- One quarter of a robot's round body, left and right alike: 100 a year.
- Datum: the upright axis; heights from the floor; the panel's middle at 0°.
- Body outline: radius 228 at height 520, 234 at 665, 177 at 1,101, then a rounded shoulder up to 1,116. Neighbouring panels meet it at ±45°; seams 1 mm.
- Frame: M4 nuts on metal tabs at heights 535, 810 and 1,088, each 21 mm from the seams. Tabs touch the inside, 3 mm under the outline.
- The neighbours' tongues tuck behind its edges between 930 and 990.
- At 0°: a camera at 1,083 that looks level through a 28 mm window, 7 mm outside the outline; a 28 mm lamp lens at 1,030; a stop-button recess at 978, a slot 104 × 46. Nylon pieces bonded behind the skin carry all three.
- Rooms of 5 to 35 °C; fitted at 20 °C. It comes off for service.
- No money for a steel mould.

A curved skin nearly 600 mm high, at 100 a year and without a steel mould, points to vacuum forming. I use ABS with a 3 mm finished wall, trimmed on a router and drilled in a jig.

The quarter shape helps: even at the seams the surface leans 45° to the direction of pull, so the sheet releases. The body leans back at camera height, so I form a raised brow with a flat, upright face about 32 mm across inside its rounded edge. Its flanks flare by 30°, which keeps them free of the mould too.

Six screws hold the panel, and through it the neighbours' tongues. Their holes are 5 mm round M4. Between the top and bottom rows, 553 mm apart, ABS moves against an aluminium frame by about 0.6 mm over 15 °C. Shared between both ends, that stays within the 0.5 mm of play at each screw.

Window, lens and stop recess get plain cut openings, so the mould needs no ledges for them.

The model, in build123d:

```python
"""Side panel. Its middle, at 0°, faces -y, which is called the front here; z is the height from the floor."""

import math
from collections import namedtuple
from functools import cache
from build123d import *

DOWN = (Align.CENTER, Align.CENTER, Align.MAX)
SIDES = (1, -1)
PITCH = {3: 0.5, 4: 0.7, 5: 0.8, 6: 1, 8: 1.25}  # ISO 261 coarse threads
LEAD_IN = 0.5
HEIGHT = 1295
WALL = 3
SEAM = 1
BODY_R, BODY_WIDEST_Z, BODY_ARC = 234, 665, 1700
WAIST_Z, WAIST_ARC = 520, 370
SHOULDER_Z, SHOULDER_ARC, BODY_TOP = 1101, 30, 1116
SCREW_FROM_SEAM = 21
COVER_SCREW_Z = (535, 810, 1088)
COVER_HOLE = 5  # round M4, with room for the frame's scatter and the panel's growth in heat
CAMERA_Z, LAMP_Z, LENS_D = 1083, 1030, 28
BROW_D, BROW_RISE, BROW_FLARE, BROW_L = 37, 7, 30, 24  # each camera looks level out of a raised brow
STOP_Z = 978
STOP_SCOOP = (104, 46)
BAR = 20  # the cut for the stop recess starts this far from the axis
Bore = namedtuple("Bore", "kind d depth at")


def drill_for(bore):
    """Diameter and depth of the drill that starts a hole."""
    if bore.kind == "tap":
        return round(bore.d - PITCH[bore.d], 1), bore.depth + 3 * PITCH[bore.d]
    return (bore.d - 0.2, bore.depth) if bore.kind == "ream" else (bore.d, bore.depth)


def sink(places, d, depth):
    """A flat-bottomed hole under each place, in the part being built."""
    with Locations(*places):
        Cylinder(d / 2, depth, align=DOWN, mode=Mode.SUBTRACT)


def drill(holes):
    """Cuts a table of holes in the part being built."""
    for kind, d, depth in dict.fromkeys(hole[:3] for hole in holes):
        alike = [hole for hole in holes if hole[:3] == (kind, d, depth)]
        mouths = [hole.at for hole in alike]
        sink(mouths, d, depth)
        if kind == "tap":
            sink(mouths, *drill_for(alike[0]))
        if kind == "ream":
            with Locations(*mouths):
                Cone(d / 2, d / 2 + LEAD_IN, LEAD_IN, align=DOWN, mode=Mode.SUBTRACT)


def body_arc(z):
    """Centre (r, z) and radius of the arc that holds at this height."""
    centre = BODY_R - BODY_ARC
    if WAIST_Z <= z <= SHOULDER_Z:
        return centre, BODY_WIDEST_Z, BODY_ARC
    joint, radius = (WAIST_Z, WAIST_ARC) if z < WAIST_Z else (SHOULDER_Z, SHOULDER_ARC)
    lean = math.asin((joint - BODY_WIDEST_Z) / BODY_ARC)
    return centre + (BODY_ARC - radius) * math.cos(lean), BODY_WIDEST_Z + (BODY_ARC - radius) * math.sin(lean), radius


def body_radius(z, depth=0):
    r, level, radius = body_arc(z)
    return r + math.sqrt((radius - depth) ** 2 - (z - level) ** 2)


def body_lean(z):
    _, level, radius = body_arc(z)
    return math.degrees(math.asin((z - level) / radius))


def on_body(azimuth, z, depth=0):
    """A place at a depth under the skin, with its z outward and its y up."""
    return Rot(0, 0, azimuth) * Pos(0, -body_radius(z), z) * Rot(90 - body_lean(z), 0, 0) * Pos(0, 0, -depth)


@cache
def body(low, high, depth=0):
    """All that lies deeper than depth under the skin, between two heights."""
    levels = [low, *[z for z in (WAIST_Z, SHOULDER_Z) if low < z < high], high]
    with BuildPart() as part:
        with BuildSketch(Plane.YZ):
            with BuildLine():
                for a, b in zip(levels, levels[1:]):
                    ThreePointArc(*[(body_radius(z, depth), z) for z in (a, (a + b) / 2, b)])
                Polyline((body_radius(high, depth), high), (0, high), (0, low), (body_radius(low, depth), low))
            make_face()
        revolve(axis=Axis.Z)
    return part.part


CAMERA_AT = Pos(0, -round(body_radius(CAMERA_Z)) - BROW_RISE, CAMERA_Z) * Rot(90, 0, 0)


def brow(depth=0):
    flare = math.radians(BROW_FLARE)
    face, root = [BROW_D / 2 + back * math.tan(flare) - depth / math.cos(flare) for back in (depth, BROW_L)]
    with BuildPart() as part:
        with Locations(CAMERA_AT * top(-depth)):
            Cone(root, face, BROW_L - depth, align=DOWN)
        fillet(part.faces().sort_by(Axis.Y)[0].edges(), WALL + 1 - depth)
    return part.part


@cache
def chest(depth=0):
    """The body above the waist, with one camera's brow."""
    with BuildPart() as part:
        add(body(WAIST_Z + SEAM / 2, BODY_TOP, depth))
        add(brow(depth))
    return part.part


def forward(outline, depth=None):
    """An outline (x, z) drawn out through the front of the body; with a depth, only from there outward."""
    span = outline.bounding_box()
    with BuildPart() as part:
        with BuildSketch(Plane.XZ.offset(BAR)):
            add(outline)
        extrude(amount=BODY_R)
        if depth:
            add(body(span.min.Y - 1, span.max.Y + 1, depth), mode=Mode.SUBTRACT)
    return part.part


def scoop_outline(grow=0):
    with BuildSketch() as outline:
        with Locations((0, STOP_Z)):
            SlotOverall(STOP_SCOOP[0] + 2 * grow, STOP_SCOOP[1] + 2 * grow)
    return outline.sketch


def cover_screws(level, azimuths):
    """The places of the two screws that each of these panels has at a level."""
    z = COVER_SCREW_Z[level]
    return [on_body(a, z) for a in tab_azimuths(level, azimuths)]


def tab_azimuths(level, azimuths):
    reach = 45 - math.degrees(SCREW_FROM_SEAM / body_radius(COVER_SCREW_Z[level]))
    return [a + s * reach for a in azimuths for s in SIDES]


def top(z):
    return Pos(0, 0, z)


THROUGH_SKIN = 2 * WALL
LENS_BORES = [Bore("drill", LENS_D, THROUGH_SKIN, at) for at in (CAMERA_AT, on_body(0, LAMP_Z))]
SIDE_PANEL_BORES = LENS_BORES + [Bore("drill", COVER_HOLE, THROUGH_SKIN, at) for level in range(3) for at in cover_screws(level, [0])]
openings = [scoop_outline()]
holes = SIDE_PANEL_BORES

apex, far = SEAM / math.sqrt(2), 2 * BODY_R
with BuildPart() as panel:
    add(chest())
    add(chest(WALL), mode=Mode.SUBTRACT)
    with BuildSketch():
        Polygon((0, -apex), (-far, -far - apex), (far, -far - apex), align=None)
    extrude(amount=HEIGHT, mode=Mode.INTERSECT)
    for outline in openings:
        add(forward(outline), mode=Mode.SUBTRACT)
    drill(holes)

result = panel.part
```
